A pool robot has a small control panel in its upper shell. This part houses the panel's electronics and keeps them dry. Datum: centre of the panel's outer face, Z outward.

- Shell: a sunk seat 73.5 × 49.5 mm, corner radius 11, its floor at Z −3.5. Below it is an opening of 67.4 × 43.4 mm, corner radius 8.2, through a 2.8 mm wall. The walls of both lean 7° to Z, toward −Y on their way down.
- Window: 66 × 42 × 1.5 mm, corner radius 7.5, flush with the outer face.
- Circuit board: 58 × 34 × 1.6 mm, bonded under the window. Its plug and a loop of loose cores need 10 mm below it.
- Lead: 3.5 mm, from below at X −20, Y 0, bedded in about 4 mm of resin.
- Water at 0.3 bar on all outer faces, chlorinated or salt.
- Free depth inside the shell: down to Z −30.
- 20,000 a year.

The job is a watertight cup with a rim. I mould it in ABS, drawn straight along Z, so the cup tapers by 1° and needs no slides.

The depth adds up from the contents: window 1.5, board 1.6, plug and cores 10.9, resin 4 and floor 2 make 20 mm. The rim is 73 × 49 mm and 3.5 mm thick, which fills the seat. The cup below it is 66 × 42 mm with 2 mm walls and passes the opening, with about 0.1 mm to spare on the +Y side, where the opening leans toward it.

The window lies in a recess with 0.2 mm of play a side, on a ledge about 2 mm wide that takes the glue. Water presses on the unsupported 62 × 38 mm with about 70 N. The board, bonded on, stiffens the window, and together they bend by less than 0.1 mm in the middle. Four posts end 0.2 mm under the board near its corners, where it sinks by only about a tenth of that. They carry nothing while the bond holds, and catch the board if it lets go.

A 7.5 mm boss under the floor lengthens the 4 mm cable hole, so the resin grips more of the lead.

The model, in CadQuery:

```python
"""Panel pod. Its flange is the panel's bright rim. The board is bonded to the lens, over four posts that catch it if the bond lets go.
The lead is bedded in resin, and its loose cores lie in a loop between resin and board."""

import math
import cadquery as cq

DRAFT = 1.0
PANEL = (73.0, 49.0, 11.0)
LENS = (66.0, 42.0, 1.5)
POD_DEPTH = 20.0
LENS_R = 7.5
PANEL_BOARD = (58.0, 34.0, 1.6)
POD_CABLE = (-20.0, 0.0)


def tan(degrees):
    return math.tan(math.radians(degrees))


def rounded(w, l, r, grow=0.0):
    return cq.Sketch().rect(w + 2 * grow, l + 2 * grow).vertices().fillet(r + grow)


def prism(sketch, root, tip, draft=DRAFT):
    """The sketch, drawn from height root to height tip; it narrows on the way."""
    solid = cq.Workplane("XY").placeSketch(sketch).extrude(abs(tip - root), taper=draft)
    if tip < root:
        solid = solid.mirror("XY")
    return solid.translate((0, 0, root))


def turned(profile, at=(0, 0, 0)):
    """A solid of revolution through (radius, depth) corners, down from at."""
    return (
        cq.Workplane("XZ")
        .polyline([(r, -z) for r, z in profile])
        .close()
        .revolve(360, (0, 0, 0), (0, 1, 0))
        .translate(at)
    )


def peg(at, d, length, draft=0.6):
    return turned([(0, 0), (d / 2, 0), (d / 2 - length * tan(draft), length), (0, length)], at)


def post(at, d, length, draft=0.6):
    """A boss that is d across at its tip, at, and widens on the way down."""
    return peg(at, d, length, -draft)


def bore(at, d, depth, lead=0.4):
    """A hole with a lead-in."""
    return turned([(0, 0), (d / 2 + lead, 0), (d / 2, lead), (d / 2, depth), (0, depth)], at)


def at_height(w, l, z):
    """Selects the edges at height z that lie within w by l."""
    return cq.selectors.BoxSelector(
        (-w / 2 - 0.1, -l / 2 - 0.1, z - 0.1), (w / 2 + 0.1, l / 2 + 0.1, z + 0.1), boundingbox=True
    )


# flange and body
pod = prism(rounded(*PANEL), -3.5, 0, 3).faces(">Z").edges().fillet(1.2)
pod = pod.union(prism(rounded(*LENS[:2], LENS_R), -3.5, -POD_DEPTH))
pod = pod.edges(at_height(*LENS[:2], -3.5)).fillet(0.5)
pod = pod.faces("<Z").edges().fillet(3)

# lens seat and cavity
pod = pod.cut(prism(rounded(*LENS[:2], LENS_R, 0.2), 0, -LENS[2]))
pod = pod.cut(prism(rounded(*LENS[:2], LENS_R, -2), 0, 2 - POD_DEPTH))
pod = pod.edges(at_height(LENS[0] - 4, LENS[1] - 4, 2 - POD_DEPTH)).fillet(1)

# board posts
for x in (-26, 26):
    for y in (-14, 14):
        pod = pod.union(post((x, y, -LENS[2] - PANEL_BOARD[2] - 0.2), 2.6, POD_DEPTH - 4))

# cable spout
pod = pod.union(peg((*POD_CABLE, 1 - POD_DEPTH), 7.5, 4))
pod = pod.cut(bore((*POD_CABLE, 2 - POD_DEPTH), 4, 5))

result = pod
```
